A motor's encoder needs a removable, spray-tight cover that also carries its cable socket. The cover stands on a flat face 120 mm across, round an 87.9 mm register that is 6 mm high and has an O-ring, with four M4 threads on a 108 mm circle at 45°. Above that face the encoder is 48 mm across and ends at 32.3 mm, and a 3 mm harness loops round it at 36 mm radius. The bought socket points sideways: its flange is 32.5 mm square, with a 0.8 mm rubber gasket under it and four M3 screws 24.6 mm apart, and its 22.2 mm back reaches 8 mm behind the flange, with 5 mm of solder cups beyond. There is no load but handling and the plug's pull; 10,000 a year.

The socket sets the height. Its lower two threads have to stay above the 7 mm deep bore for the register, where the wall behind them is thinnest, so I centre its 32.5 mm flange 21.5 mm up and make the cup 40 mm tall. That leaves 4.7 mm between the encoder and the 3 mm end wall.

I die-cast it in A380, since the cup, four 4 mm ears, socket pad and fifteen outside ribs then come in one shot, with 1.5° draft on the walls. The mouth is faced and bored to 88 mm, which gives 0.1 mm of play on the register: enough for a cover that centres nothing, and close enough for the O-ring. A chamfer leads the ring in.

The pad is milled flat 49 mm from the axis, with a 23 mm hole for the socket's back. Its four M3 threads are only 4.7 mm deep, so the holes stay blind and no water follows the screws inside.

CAD program (build123d, mm):

```python
"""Encoder cover."""

import math
from build123d import *

STOCK = 0.5  # on cast faces that are machined
DRAFT = 1.5  # walls, inside and out
CORE_DRAFT = 3  # sides of the ears
CAST_R, ROOT_R = 1.5, 0.6
LEAD = 0.5  # lead-in chamfers
CLEAR = {3: 3.4, 4: 4.5, 5: 5.5, 6: 6.6}  # clearance holes
PITCH = {3: 0.5, 4: 0.7, 5: 0.8, 6: 1, 8: 1.25}
UNDER_TAP = {3: 1, 4: 2.1, 5: 2.4, 6: 3, 8: 3.75}  # drilled beyond a blind thread
COVER_BORE = 88
COVER_SPIGOT_H = 6
COVER_PCD = 108
COVER_SCREW = 4
COVER_L, COVER_D, COVER_WALL, COVER_END_R, EAR_T, EAR_R = 40, 96, 3, 6, 4, 5.5
PAD_W, PAD_Y, PAD_Z, PAD_HOLE, PAD_TAP_DEPTH = 35, 49, 21.5, 23, 4.7
COVER_RIB_W, COVER_RIB_H, COVER_RIB_L = 2.5, 3, 32
COVER_RIB_ANGLES = [side + step for side in (0, 180, 270) for step in (-24, -12, 0, 12, 24)]
SOCKET_SCREW = 3
SIGNAL = dict(flange=32.5, t=2.5, holes=24.6, thread=22.2, barrel=14.3, mouth=17.4, back=22.2, deep=8, pin=1.6, cup=2.2)


def tan(degrees):
    return math.tan(math.radians(degrees))


def polar(radius, degrees):
    return radius * math.cos(math.radians(degrees)), radius * math.sin(math.radians(degrees))


def diagonal(circle):
    return [polar(circle / 2, 45 + 90 * k) for k in range(4)]


def square(pitch):
    return [(x * pitch / 2, y * pitch / 2) for x, y in ((1, 1), (-1, 1), (-1, -1), (1, -1))]


def drill_depth(thread, tapped):
    return tapped + UNDER_TAP[thread]


def outline(corners, plane=Plane.XY):
    """A face through the corners, rounded where they have a radius."""
    with BuildSketch(plane) as face:
        with BuildLine():
            Polyline(*[corner[:2] for corner in corners], close=True)
        make_face()
        for x, y, radius in [corner for corner in corners if len(corner) == 3]:
            fillet(face.vertices().sort_by_distance((x, y, 0))[0], radius)
    return face.sketch


def profile(corners):
    return outline(corners, Plane.XZ)


def tapped_hole(thread, tapped, plane):
    """Half the section of a blind tapped hole under plane: thread, tap drill and drill point."""
    core, deep = (thread - PITCH[thread]) / 2, drill_depth(thread, tapped)
    corners = [(0, 0), (thread / 2, 0), (thread / 2, -tapped), (core, -tapped), (core, -deep), (0, -deep - core / tan(59))]
    return outline(corners, Plane(plane.origin, x_dir=plane.x_dir, z_dir=-plane.y_dir))


def upward(x, y, z):
    return Plane((x, y, z), x_dir=(1, 0, 0), z_dir=(0, 1, 0))


COVER_SEAT = [(COVER_BORE / 2 + LEAD, 0), (COVER_BORE / 2, 2 * LEAD), (COVER_BORE / 2, COVER_SPIGOT_H + 1), (COVER_BORE / 2 - 2, COVER_SPIGOT_H + 3)]


def cover_casting():
    """A ribbed cup with four ears and a pad for the receptacle"""
    face, inside_r, ceiling = -STOCK, COVER_BORE / 2 - STOCK, COVER_L - COVER_WALL
    with BuildPart() as casting:
        revolve(profile([(0, face), (COVER_D / 2, face), (COVER_D / 2 - COVER_L * tan(DRAFT), COVER_L, COVER_END_R), (0, COVER_L)]), Axis.Z)
        with BuildSketch(Plane.XY.offset(face)):
            with PolarLocations(COVER_PCD / 2 - EAR_R, 4, 45):
                SlotCenterToCenter(2 * EAR_R, 2 * EAR_R)
        extrude(amount=EAR_T - face, taper=CORE_DRAFT)
        fillet(casting.edges(Select.NEW).filter_by(lambda edge: edge.center().Z > 0), ROOT_R)
        with BuildSketch(Plane.XY.offset(face)):
            with Locations((0, PAD_Y + STOCK / 2 + COVER_L * tan(DRAFT))):
                RectangleRounded(PAD_W + 2 * COVER_L * tan(DRAFT), PAD_Y / 2, CAST_R + 1, align=(Align.CENTER, Align.MAX))
        extrude(amount=COVER_L - face, taper=DRAFT)
        with BuildSketch(Plane.XY.offset(face)):
            for angle in COVER_RIB_ANGLES:
                with Locations(polar(COVER_D / 2, angle)):
                    SlotOverall(2 * COVER_RIB_H + 2, COVER_RIB_W + 2 * COVER_RIB_L * tan(DRAFT), rotation=angle)
        extrude(amount=COVER_RIB_L - face, taper=DRAFT)
        fillet(casting.edges(Select.NEW).filter_by(lambda edge: edge.center().Z > 0), ROOT_R)
        revolve(profile([(0, face), (inside_r, face), (inside_r - ceiling * tan(DRAFT), ceiling, COVER_END_R - COVER_WALL), (0, ceiling)]), Axis.Z, mode=Mode.SUBTRACT)
    return casting.part


with BuildPart() as cover:
    add(cover_casting())
    revolve(profile([(0, -1), (COVER_PCD, -1), (COVER_PCD, 0), *COVER_SEAT, (0, COVER_SEAT[-1][1])]), Axis.Z, mode=Mode.SUBTRACT)
    split(bisect_by=Plane.XZ.offset(-PAD_Y))
    with Locations(*diagonal(COVER_PCD)):
        Hole(CLEAR[COVER_SCREW] / 2)
    with BuildSketch(Plane.XZ.offset(-PAD_Y)):
        with Locations((0, PAD_Z)):
            Circle(PAD_HOLE / 2)
    extrude(amount=PAD_Y / 2, mode=Mode.SUBTRACT)
    for top in [upward(x, PAD_Y, PAD_Z + z) for x, z in square(SIGNAL["holes"])]:
        revolve(tapped_hole(SOCKET_SCREW, PAD_TAP_DEPTH, top), Axis(top.origin, top.z_dir), mode=Mode.SUBTRACT)

result = cover.part
```
